- Carries the magnetic flux of one outer phase in a three-leg transformer core: 3.2 V a turn at 60 Hz, at no more than 1.65 T.
- Datum: mid-height and centreline of the leg.
- Coil tube: 72 mm wide and 126 mm deep inside, lowered over the leg from above. Wedges fill 8 mm in front and 8 mm behind.
- Yokes above and below: 70 mm high and 110 mm deep, with their inner edges 125 mm from mid-height. They meet the leg in 45° corner joints. Groups of yoke strips are shifted 5 mm outwards and inwards in turn, so that the joints can overlap.
- Clamps press on the core only at the yokes.
- Dipped in varnish and baked with the coils.
- 800 a year.

Flux that alternates at 60 Hz would drive heavy eddy currents in solid steel, so the leg is a stack of insulated 0.3 mm strips. Grain-oriented steel suits it, because the flux runs along the strip. The strips are sheared, stacked and later bonded by the varnish.

The section is 70 × 110 mm. With 96.5% of it steel, the flux density is 3.2 / (4.44 × 60 × 0.070 × 0.110 × 0.965) = 1.62 T. The width leaves 1 mm on each side in the coil tube, and the depth leaves the 8 mm for the wedges.

Each strip is 250 mm long at the window and 390 mm at the outside. Its 45° ends let the flux turn into the yoke without a long path across the grain. Groups of strips are shifted 5 mm up and down in turn, so no joint runs straight through the stack.

There are no holes, which would narrow the path.

CAD program (OpenSCAD, mm):

```openscad
// Outer leg.

$fn = 96;

LEG_W = 70;
STACK = 110;
WINDOW_H = 250;
PACKET = 5;
LAP_SHIFT = 5;  // strips are shifted to and fro in threes so that the mitres lap; drawn in thicker packets

// Strips mitred at both ends; the window lies toward +x.
module outer_leg() {
    w = LEG_W / 2;
    h = WINDOW_H / 2;
    rotate([90, 0, 0])
        for (k = [0 : STACK / PACKET - 1])
            translate([0, LAP_SHIFT * (k % 2 == 0 ? 1 : -1), k * PACKET - STACK / 2])
                linear_extrude(height = PACKET)
                    polygon([[-w, -h - LEG_W], [w, -h], [w, h], [-w, h + LEG_W]]);
}

outer_leg();
```
